Ten right-handed propellers a year are to drive a survey submarine at up to 3 knots, each inside a nozzle of 100 mm bore. It mounts on the rear of a flooded motor whose turning bell is 42 mm in diameter, with two M3 threads in its flat rear face, 9 mm to each side of the axis. The motor gives 0.32 N m at 3,000 rpm and 0.8 N m at its peak, in both directions; the nozzle's straight bore runs from 10 mm ahead of that face to 13 mm behind it, and the blades should stay within it. Sea water, sand and weed are to be expected.

Three blades of 96 mm diameter leave 2 mm to the nozzle. The pitch is 62 mm, so at 50 turns a second the blades advance 3.1 m/s, twice the 1.5 m/s of 3 knots, which leaves room for slip.

The chord grows from about 27 mm at the hub to 45 mm at the tip, while the thickness falls from about 4 to 2 mm. At 0.8 N m each blade pushes with at most some 27 N. The load grows toward the tip and acts some 15 mm outside the hub. On the root's section modulus of about 37 mm³ that makes 11 MPa, well within PA12.

The hub is a cup that slips 14 mm over the bell, with 0.15 mm all round, and so centres itself. Two M3 screws hold it, with their heads sunk in the tapered tail. Twisted blades and cup would need five-axis milling or a mould. Powder printing makes them in one piece at this volume; smoothing and paint close the surface.

The model, in CadQuery:

```python
"""Port propeller. z runs aft along its axis from the nozzle's front lip; the motor's rear face is at z = 32."""

from math import copysign, pi, sqrt
import cadquery as cq

BELL_R, BELL_END, PROP_BOLT = 21, 32, 9
PROP_R, PROP_PITCH, PROP_PLANE, PROP_HUB, PROP_FROM, PROP_END, PROP_PHASE = 48, 62, 29, 23.5, 18, 60, 165
BLADE_ROWS = [(20, 24, 4.5), (28, 30, 3.8), (36, 37, 3), (43, 43, 2.4), (49, 45, 2)]  # radius, chord, thickness
CLEAR = {3: 3.4, 4: 4.5, 5: 5.5}


def foil(plane, front, chord, thick):
    """A symmetric four-digit section along x, with a blunt trailing edge."""
    half = lambda t: (thick - 1) * 5 * (0.2969 * sqrt(t) - 0.126 * t - 0.3516 * t**2 + 0.2843 * t**3 - 0.1036 * t**4) + 0.6 * sqrt(t)
    points = [(front + chord * (k / 8) ** 2, copysign(half((k / 8) ** 2), k)) for k in range(-8, 9)]
    return cq.Workplane(plane).spline(points, parameters=list(range(17))).close().val()


sections = []
for r, chord, thick in BLADE_ROWS:
    plane = cq.Plane(origin=(r, 0, PROP_PLANE), xDir=(0, 2 * pi * r, PROP_PITCH), normal=(1, 0, 0))
    sections.append(foil(plane, -chord / 2, chord, thick))
blade = cq.Workplane(obj=cq.Solid.makeLoft(sections))

hub = (
    cq.Workplane("XZ")
    .moveTo(0, PROP_END)
    .lineTo(0, PROP_FROM)
    .lineTo(PROP_HUB, PROP_FROM)
    .lineTo(PROP_HUB, BELL_END + 5)
    .bezier([(PROP_HUB, BELL_END + 16), (8, PROP_END), (0, PROP_END)], includeCurrent=True)
    .close()
    .revolve(360, (0, 0), (0, 1))
)

disc = cq.Workplane("XY").circle(PROP_R).extrude(PROP_END, both=True)
propeller = hub
for k in range(3):
    propeller = propeller.union(blade.rotate((0, 0, 0), (0, 0, 1), PROP_PHASE + 120 * k).intersect(disc))

bell = cq.Workplane("XY", origin=(0, 0, BELL_END)).circle(BELL_R + 0.15).extrude(-20)
bolts = cq.Workplane("XY", origin=(0, 0, BELL_END + 8)).pushPoints([(PROP_BOLT, 0), (-PROP_BOLT, 0)])
propeller = (
    propeller.cut(bell)
    .cut(bolts.circle(CLEAR[3] / 2).extrude(-9, combine=False))
    .cut(
        cq.Workplane("XY", origin=(0, 0, BELL_END + 8))
        .pushPoints([(PROP_BOLT, 0), (-PROP_BOLT, 0)])
        .circle(6.2 / 2)
        .extrude(25)
    )
)

result = propeller
```
